- Holds the hinge shaft of a tipping seat on the end of a sloping leg.
- Datum: the shaft's axis, level and crosswise. The shaft is 25 mm h9 and must be held at both ends.
- Between the supports go a journal and two washers, 103.5 mm long together; the washers are 42 mm across. End screws draw the supports onto this stack, which must first slip in by hand.
- A hub of 50 mm diameter turns round the journal.
- The leg, a 70 x 40 box tube, comes from behind and below at 42 degrees. Its axis passes 10 mm above the datum.
- Stop lugs, 40 mm wide, hang from the hub. At rest their rear edge is a plane 31 mm behind the datum, its top leaning back 15 degrees. From 39 mm down this plane they step further back. Tipping swings them forward.
- Gaps to moving parts: under 6 mm or over 25 mm.
- Loads: 5.1 kN on the shaft, back and down at 43 degrees; or 1,335 N down on one end, 159 mm outside a support.
- 2,000 a year, indoors.

Two supports joined behind the hub make a U, which a laser and a press brake produce from one plate without a tool of its own. The web leans back 15 degrees like the lugs' rear edge. Its inner face is 30 mm from the axis, which leaves 5 mm at the bare hub. At 34 mm it would clear the lugs of the brief by a 3 mm slit, but leave 9 mm at the hub, which misses the limit of 6 mm and can trap a finger. The web ends 35 mm down, above the lugs' step.

Three neighbours must follow the web. The lugs' designer is asked to bring their rear edge 4 mm nearer the axis, from 31 to 27 mm: at 31 mm the lugs would run 1 mm into the web, and at 27 mm they keep a 3 mm slit. The leg's designer is asked for 4.5 mm more length, to reach the web. The designer of the stop's two side plates, which reach 33.5 mm behind the axis beside the lugs, is asked to cut them back 4 mm, so that they end 0.5 mm in front of the web.

The leg meets the web's middle, and the cheeks stand about 20 mm outside it. Each brings 2.3 kN square to the web: 46 N m on a 63 x 6 mm section, or 122 MPa. Plate of 4 mm would reach 274 MPa, above the yield of S235, so it is 6 mm. The load on one end of the shaft also twists the web, and needs a proof load.

The cheeks are 104.5 mm apart. That gives the stack 1 mm of room, which the screws close. Their round ends, 50 mm across, back the washers fully. The bends begin 22 mm behind the axis, 1 mm clear of the washers' edge. The 25.25 mm holes are drilled in line after welding, because the weld pulls the cheeks.

CAD program (CadQuery, mm):

```python
"""Pivot bracket, lying on its web: the origin is on the shaft's axis and x runs along it, y points down the web, and z forward from the web, 15 degrees above level."""

from math import acos, atan2, cos, hypot, sin
import cadquery as cq

SLIP = 0.5  # room between bent, welded and coated pieces
HUB_D = 50
HUB_L = 96
FLANGE_T = 2.5
THRUST_T = 1
FLOAT = 0.5
JOURNAL_L = HUB_L + 2 * FLANGE_T + FLOAT  # sets the end float between the thrust washers
CHEEK_T = 6
CHEEK_BEND = 8
WEB_BACK = 36  # leaves 5 mm between web and hub, too little for a finger
WEB_ABOVE = 28
WEB_BELOW = 35
CHEEK_X = JOURNAL_L / 2 + THRUST_T + SLIP  # the end screws draw the cheeks onto thrust washers and journal
SHAFT_HOLE = 25.25


def channel(cheek, width, t, r, base):
    """A plate bent to a U, width inside: the cheek's outline (y, z) at both sides of a web whose outer face is at z = base."""
    centre = (0, 0, base + 200)
    outer = cq.Workplane("XY", origin=centre).box(width + 2 * t, 400, 400).edges("|Y").fillet(r + t)
    inner = cq.Workplane("XY", origin=centre).box(width, 400, 400 - 2 * t).edges("|Y").fillet(r)
    return outer.cut(inner).intersect(cheek.extrude(width, both=True))


def tangent_point(end, r, turn):
    """Where the line from end touches an eye of radius r round the origin."""
    angle = atan2(end[1], end[0]) + turn * acos(r / hypot(*end))
    return r * cos(angle), r * sin(angle)


def bracket_cheek():
    foot = -WEB_BACK + CHEEK_T + CHEEK_BEND
    a, b = (-WEB_ABOVE, foot), (WEB_BELOW, foot)
    r = HUB_D / 2
    return (
        cq.Workplane("YZ")
        .moveTo(-WEB_ABOVE, -WEB_BACK)
        .lineTo(*a)
        .lineTo(*tangent_point(a, r, -1))
        .threePointArc((0, r), tangent_point(b, r, 1))
        .lineTo(*b)
        .lineTo(WEB_BELOW, -WEB_BACK)
        .close()
    )


shaft = cq.Workplane("YZ").circle(SHAFT_HOLE / 2).extrude(2 * CHEEK_X, both=True)

result = channel(bracket_cheek(), 2 * CHEEK_X, CHEEK_T, CHEEK_BEND, -WEB_BACK).cut(shaft)
```
